Forty a year are needed of the bar that carries a knee exoskeleton's torque down the outer side of the shank. Heights are drops below the knee axis, and depths run inward from the driven link's outer face. On that face the bar meets four M5 threads at 54 and 72, 8 either side of the middle, and two 4 mm dowels at 63, 9.5 either side; above, a round frame head of 45 mm radius turns in the same plane. A shin cuff takes M5 screws at 101 and 123, on a seat sloping 15 degrees inward and 7 deep at 112. An ankle section, on a seat sloping 8 degrees and 28.5 deep at 238, has two M5 screws 45 apart and must move 15 up and 60 down along the bar in steps of 15. The peak torque is 70 N m, fore and aft, in indoor use against clothing.

Torque acts in the plane of the bar's width, so a flat bar on edge suits it: 30 × 6 mm. The weakest section runs through the two dowel holes and has 605 mm³, so 70 N m gives 116 MPa. 6061-T6 yields at about 240, and it bends more readily than stronger grades.

The blank is laser-cut and bent twice, to 15 degrees at 86 and back to 8 at 142, with an inner radius of 27, or 4.5 thicknesses. The holes are drilled in a jig after bending, so bend scatter doesn't move them. The dowel holes are reamed to 3.98 through bar and link together, so that the link holds its pins, and then opened to 4.02 in the bar alone, which slips on. Tumbling breaks the edges by 0.3, and anodising follows, with the dowel holes plugged: a film of 10 µm would narrow them by about 0.01, and m6 pins have as little as 0.008 of play.

The bar starts at 47, which clears the turning head by 2 mm. Six positions for screws three pitches apart need nine holes, from 200.6 to 319.4. The end at 330 leaves 10.7 mm beyond the last hole's centre.

The model, in build123d:

```python
"""Shank upright. x points outward along the knee axis, which is at z = 0, and z points up; the link's outer face is at x = -10."""

import math
from typing import NamedTuple
from build123d import *

CLEARANCE = {2.5: 2.9, 3: 3.4, 4: 4.5, 5: 5.5}  # ISO 273 medium
DRILL_POINT = 140
DOWEL_D = 4
PIN_FIT = 0.02


class Holes(NamedTuple):
    """Like holes: their mouths, the way in, the drill, and what finishes them."""
    at: list
    way: tuple
    d: float
    depth: float
    tap: float = 0
    ream: float = 0
    finished: float = 0  # depth of the thread or reamed seat
    sink: float = 0  # diameter of a 90 degree countersink
    counterbore: tuple = ()  # diameter, depth
    pitch: float = 0


def clear(at, way, size, depth, **head):
    return Holes(at, way, CLEARANCE[size], depth + 0.5, **head)


def reamed(at, way, size, seat):
    return Holes(at, way, round(size - 0.2, 1), seat + 1, ream=size, finished=seat, sink=round(size + 0.6, 1))


UPRIGHT_T = 8
LINK_GAP = 2
Z_LINK = -UPRIGHT_T - LINK_GAP
BAR_W = 30
ADJUST_PITCH = 15
LAP_SCREWS = [(along, side * 8) for along in (54, 72) for side in (-1, 1)]  # below the axis, across the bar
LAP_DOWELS = [(63, side * 9.5) for side in (-1, 1)]  # they carry the knee's torque across the lap; their holes are reamed through both pieces, which stay a pair
SHANK_T = 6
SHANK_TOP = 47
SHANK_END = 330
SHANK_BENDS = [(86, 15), (142, 8)]  # below the axis, slope inward from there on
LENGTH_STEPS = (1, 4)  # holes in the upright to shorten and to lengthen the shank: 385 to 459 from knee to ankle


def shank_line(drop):
    """x of the shank upright's middle plane, so far below the knee axis."""
    ends = [bend[0] for bend in SHANK_BENDS[1:]] + [math.inf]
    return Z_LINK + SHANK_T / 2 - sum(max(min(drop, end) - start, 0) * math.tan(math.radians(slope)) for (start, slope), end in zip(SHANK_BENDS, ends))


def shank_face(drop, side=1):
    """A plane on the shank upright's outer (1) or inner (-1) face, its normal outward."""
    slope = [0, *(s for start, s in SHANK_BENDS if drop > start)][-1]
    return Plane((shank_line(drop), 0, -drop), x_dir=(0, 1, 0), z_dir=Vector(1, 0, 0).rotate(Axis.Y, slope)).offset(side * SHANK_T / 2)


CUFF_PITCH = ADJUST_PITCH * math.cos(math.radians(SHANK_BENDS[-1][1]))  # the drop from hole to hole along the sloping bar
SCREW_STEPS = 3  # holes from one screw of the ankle section to the other
SHIN_SCREWS = (101, 123)
CUFF_SCREWS, STAY_SCREWS = ((lower - SCREW_STEPS * pitch, lower) for lower, pitch in ((260, CUFF_PITCH), (310, ADJUST_PITCH)))
LENGTH_ROW = tuple(CUFF_SCREWS[0] + k * CUFF_PITCH for k in range(-LENGTH_STEPS[0], SCREW_STEPS + LENGTH_STEPS[1] + 1))
SHANK_HOLES = [
    clear([(Z_LINK + SHANK_T, y, -along) for along, y in LAP_SCREWS], (-1, 0, 0), 5, SHANK_T),
    *(clear([tuple(shank_face(drop).origin)], tuple(-shank_face(drop).z_dir), 5, SHANK_T) for drop in SHIN_SCREWS + LENGTH_ROW),
    reamed([(Z_LINK + SHANK_T, y, -along) for along, y in LAP_DOWELS], (-1, 0, 0), DOWEL_D + PIN_FIT, SHANK_T + 1)._replace(sink=0)]


class Bar(NamedTuple):
    """Flat bar, bent along a spine of (x, drop below the knee axis)."""
    spine: list
    thickness: float
    width: float
    bend_radius: float
    corners: tuple  # radii at its upper and its lower end


SHANK_UPRIGHT = Bar([(shank_line(drop), drop) for drop in (SHANK_TOP, *(start for start, _ in SHANK_BENDS), SHANK_END)], SHANK_T, BAR_W, 27, (3, 8))
STANDING = (Align.CENTER, Align.CENTER, Align.MIN)


def drilled(*sets):
    """What the drills, taps, reamers and countersinks take out."""
    cuts = []
    for holes in sets:
        with BuildPart() as cut:
            Cylinder(holes.d / 2, holes.depth, align=STANDING)
            with Locations((0, 0, holes.depth)):
                Cone(holes.d / 2, 0, holes.d / 2 / math.tan(math.radians(DRILL_POINT / 2)), align=STANDING)
            if holes.finished:
                Cylinder((holes.tap or holes.ream) / 2, holes.finished, align=STANDING)
            if holes.sink:
                Cone(holes.sink / 2, 0, holes.sink / 2, align=STANDING)
            if holes.counterbore:
                Cylinder(holes.counterbore[0] / 2, holes.counterbore[1], align=STANDING)
        cuts += [Plane(mouth, z_dir=holes.way) * cut.part for mouth in holes.at]
    return cuts


def bar_spine(bar):
    with BuildLine(Plane.XZ) as spine:
        FilletPolyline([(x, -drop) for x, drop in bar.spine], radius=bar.bend_radius + bar.thickness / 2)
    return spine.wire()


bar = SHANK_UPRIGHT
holes = SHANK_HOLES

spine = bar_spine(bar)
with BuildPart() as bent:
    with BuildSketch(Plane(spine @ 0, x_dir=(0, 1, 0), z_dir=spine % 0)):
        Rectangle(bar.width, bar.thickness)
    sweep(path=spine)
    for end, radius in zip((-1, 0), bar.corners):
        fillet(bent.faces().sort_by(Axis.Z)[end].edges().sort_by(SortBy.LENGTH)[:2], radius)
    add(drilled(*holes), mode=Mode.SUBTRACT)

result = bent.part
```
